The iron of a cage rotor for a small two-pole induction motor.
- Sits on a knurled shaft, 10.06 across and 40 long, and passes it up to 0.84 Nm.
- Turns inside a stator with a 40.0 bore, 40 long, with 12 slots. Air gap 0.15 to 0.3 a side.
- An aluminium cage is die-cast into it: the bars need at least 300 mm² of section in all, and the metal must not leak out at the rim.
- Runs at 2,650 rpm on 50 Hz, in either direction. It should start smoothly from any position and run quietly.
- Wanted: 5,000 a year.

Sheets of 0.5 mm electrical steel are stamped, interlocked and stacked to the stator's 40 mm. The outside is 39.5, for a gap of 0.25 a side. It is ground to size after casting, once it is pressed on its shaft and running on the bearing seats, so that the gap is even.

There are 15 slots. Twelve, as in the stator, could line up tooth to tooth and hold the rotor at a start. The stack is also twisted by 24°, one slot pitch, so that no bar enters a stator slot along its whole length at once.

Each slot is pear-shaped, 4 mm wide outside and 2.4 inside, with about 21 mm², or 315 in all. This shape leaves parallel teeth 3 mm wide. A closed bridge of 0.85 mm over each slot keeps the molten aluminium in. That is more than one and a half sheets thick, enough to stamp cleanly.

The 10 mm bore is 0.06 tight on the knurl.

The model, in build123d:

```python
"""Rotor core."""

from functools import cache
from math import cos, radians, sin
from build123d import *

UP = (Align.CENTER, Align.CENTER, Align.MIN)
STACK_L = 40
STATOR_BORE = 40
AIR_GAP = 0.25
BARS, BAR_D, BAR_R, BAR_FOOT, SKEW = 15, 4, 16.9, 13, 24  # the bars are sized for the cage alloy's 0.085 ohm mm2/m when warm
ROTOR_BORE = 10
ROTOR_D = STATOR_BORE - 2 * AIR_GAP


def polar(r, angle, about=(0, 0)):
    return about[0] + r * cos(radians(angle)), about[1] + r * sin(radians(angle))


def twisted(face, length, angle):
    return Solid.extrude_linear_with_rotation(face, (0, 0, 0), (0, 0, length), angle)


def make_ring(bore, outside, length):
    with BuildPart() as ring:
        Cylinder(outside / 2, length, align=UP)
        Hole(bore / 2)
    return ring.part


@cache
def rotor_bars():
    """Pear-shaped, so that the teeth between them have parallel sides."""
    lean = 180 / BARS
    head, foot = BAR_D / 2, BAR_D / 2 - (BAR_R - BAR_FOOT) * sin(radians(lean))
    (x, y), (u, v) = polar(head, 90 + lean, (BAR_R, 0)), polar(foot, 90 + lean, (BAR_FOOT, 0))
    with BuildSketch(mode=Mode.PRIVATE) as section:
        with BuildLine():
            ThreePointArc((x, -y), (BAR_R + head, 0), (x, y))
            Line((x, y), (u, v))
            ThreePointArc((u, v), (BAR_FOOT - foot, 0), (u, -v))
            Line((u, -v), (x, -y))
        make_face()
    bar = twisted(section.face(), STACK_L, SKEW)
    return [Rot(Z=360 * k / BARS) * bar for k in range(BARS)]


stock = 0

bars = rotor_bars()
with BuildPart() as core:
    add(make_ring(ROTOR_BORE, ROTOR_D + 2 * stock, STACK_L))
    add(bars, mode=Mode.SUBTRACT)

result = core.part
```
